Joining a plate carrier to its linear guide and drive belt, this part shuttles sideways in a pipetting robot, 400 of which are built a year. Its datum is the top centre of the guide's ball block, 45.4 x 27 mm, with four M3 threads at 20 x 20 mm, 3.5 mm deep, and its reference side at the rear. The carrier rests 16 mm higher on M4 screws at (-20, -6), (26, -8) and (26, 8) mm, right and rear positive. A 6 mm belt of 2 mm pitch passes 22 mm behind, teeth down, the underside of its band 5.16 mm up; fixed posts start at 28 mm. The fixed housing ends 15.5 mm in front, and the head of the belt idler's screw, centred 21.5 mm left of the right stop, starts 16.35 mm behind. Rubber stops 246 mm apart, centred 7 mm behind, must allow 176 mm of travel. A sensor flag needs M3 threads in the left end, 5.5 and 11.5 mm in front and 5 mm up. The belt pulls with up to 44 N, and a crashing lift presses on the carrier with an estimated 80 N, 100 mm in front and up to 99 mm to the left.

The carriage sets the carrier's height and squareness, so it is milled from 6061 aluminium and black anodised. The stops leave 246 - 176 = 70 mm for its length.

A lip 1.5 mm deep bears on the block's reference side and squares the carrier to the rail. The four M3 heads sit in counterbores and clamp 5 mm of metal, below the carrier's seat. In a crash the carriage tips about the block's front and left edges, and the rear right screw takes about 80 x 86.5 / 23.5 / 2 + 80 x 76.5 / 32.7 / 2 = 241 N.

At the left a ledge, 20 mm long, reaches back under the belt and ends 1.5 mm before the posts. Grooves at 2 mm pitch and 0.8 mm deep take the belt's teeth, so the pull doesn't rest on friction. In front of the belt a step rises 0.63 mm, the thickness of the belt's band, to support the other edge of a clamp plate. Two M3 threads for it lie between step and belt.

The part in CadQuery (millimetres):

```python
"""X carriage, placed as in the robot: the brief's datum is at (116, 204, 50), with x to the right, y to the rear and z up."""

from math import pi
import cadquery as cq

BACK_Y = 273
FOOT_H, CHASSIS_T = 10, 6.35
FLOOR = FOOT_H + CHASSIS_T
SHOULDER = 1.5
SEAT_Z = 37
RUNNER_W = 27
RUNNER_H = 13
RUNNER_HOLES = 20
MOUNT_H = 32.7
BELT_PITCH = 2
BELT_T = 0.63
TEETH = 20
X_RAIL_Y = 204
X_RUNNER = 116
X_CARRIAGE_L = 70
X_CARRIAGE_W = 30
CLAMP_L = 20
CLAMP_Y = (212, 230.5)
FLAG_T = 0.91
GROOVE = (17, 1.2, 0.8)
X_AXIS_Z = FLOOR + MOUNT_H
X_ENDS = (X_RUNNER - X_CARRIAGE_L / 2, X_RUNNER + X_CARRIAGE_L / 2)
PULLEY_R = round(TEETH * BELT_PITCH / (2 * pi) - 0.254, 2)
LEDGE_Z = X_AXIS_Z + PULLEY_R
CARRIER_Z = 66
PITCH = {2: 0.4, 3: 0.5, 4: 0.7, 5: 0.8}
CLEAR = {2: 2.4, 3: 3.4, 4: 4.5}
LEFT = (-1, 0, 0)
FORE = (0, -1, 0)


def about(middle, size):
    return middle - size / 2, middle + size / 2


X_FLAG = cq.Workplane(cq.Plane((X_ENDS[0], X_RAIL_Y + FLAG_T / 2, 55), FORE, LEFT))
LEDGE = cq.Workplane("XY", origin=(0, 0, LEDGE_Z))
TOP = cq.Workplane("XY", origin=(0, 0, CARRIER_Z))
CLAMP_HOLES = [(X_ENDS[0] + x, 219) for x in (4.5, 14.5)]
GROOVES = [(X_ENDS[0] + x, CLAMP_Y[1]) for x in range(0, CLAMP_L + 1, BELT_PITCH)]
X_FLAG_HOLES = [(x, 0) for x in (6, 12)]
TONGUE_HOLES = [(96, 198), (142, 196), (142, 212)]


def block(x, y, z):
    return cq.Workplane("XY", origin=(x[0], y[0], z[0])).box(
        x[1] - x[0], y[1] - y[0], z[1] - z[0], centered=False
    )


def tapped(part, plane, places, d, depth):
    """Blind threads, with the tap drill three pitches deeper."""
    return (
        part.copyWorkplane(plane)
        .pushPoints(places)
        .cboreHole(d - PITCH[d], d, depth, depth + 3 * PITCH[d])
    )


def counterbored(part, plane, places, d, depth, grip):
    """Clearance holes for ISO 4762 screws, which clamp the last of the depth."""
    return (
        part.copyWorkplane(plane)
        .pushPoints(places)
        .cboreHole(CLEAR[d], 1.5 * d + 1.5, depth - grip, depth)
    )


(left, right), (front, back), under = X_ENDS, about(X_RAIL_Y, X_CARRIAGE_W), SEAT_Z + RUNNER_H
lug = left + CLAMP_L
RUNNER_SCREWS = [(x, y) for x in about(X_RUNNER, RUNNER_HOLES) for y in about(X_RAIL_Y, RUNNER_HOLES)]

carriage = (
    cq.Workplane("XY", origin=(0, 0, under))
    .moveTo(left, front)
    .lineTo(right, front)
    .lineTo(right, back)
    .lineTo(lug + 4.5, back)
    .tangentArcPoint((lug, back + 4.5), relative=False)
    .lineTo(lug, CLAMP_Y[1])
    .lineTo(left, CLAMP_Y[1])
    .close()
    .extrude(CARRIER_Z - under)
)
# lip that squares the carrier to the ball block's reference side
carriage = carriage.union(
    block(about(X_RUNNER, 28), (X_RAIL_Y + RUNNER_W / 2, back), (under - SHOULDER, under))
)
# heel of the clamp
carriage = carriage.cut(
    block((0, lug), (CLAMP_Y[0], BACK_Y), (LEDGE_Z + BELT_T, CARRIER_Z)).edges("|Z").fillet(4.5)
)
carriage = carriage.cut(
    block((0, lug), (CLAMP_Y[0] + 4, BACK_Y), (LEDGE_Z, CARRIER_Z)).edges("|Z").fillet(4.5)
)
# free way for the belt
carriage = carriage.cut(block(X_ENDS, (back, BACK_Y), (LEDGE_Z, CARRIER_Z)))
# for the belt's teeth
carriage = (
    carriage.copyWorkplane(LEDGE)
    .pushPoints(GROOVES)
    .slot2D(GROOVE[0], GROOVE[1], 90)
    .cutBlind(-GROOVE[2])
)
carriage = counterbored(carriage, TOP, RUNNER_SCREWS, 3, CARRIER_Z - under, 5)
carriage = carriage.copyWorkplane(LEDGE).pushPoints(CLAMP_HOLES).hole(3, LEDGE_Z - under)
carriage = tapped(carriage, TOP, TONGUE_HOLES, 4, 10.5)
carriage = tapped(carriage, X_FLAG, X_FLAG_HOLES, 3, 6)

result = carriage
```
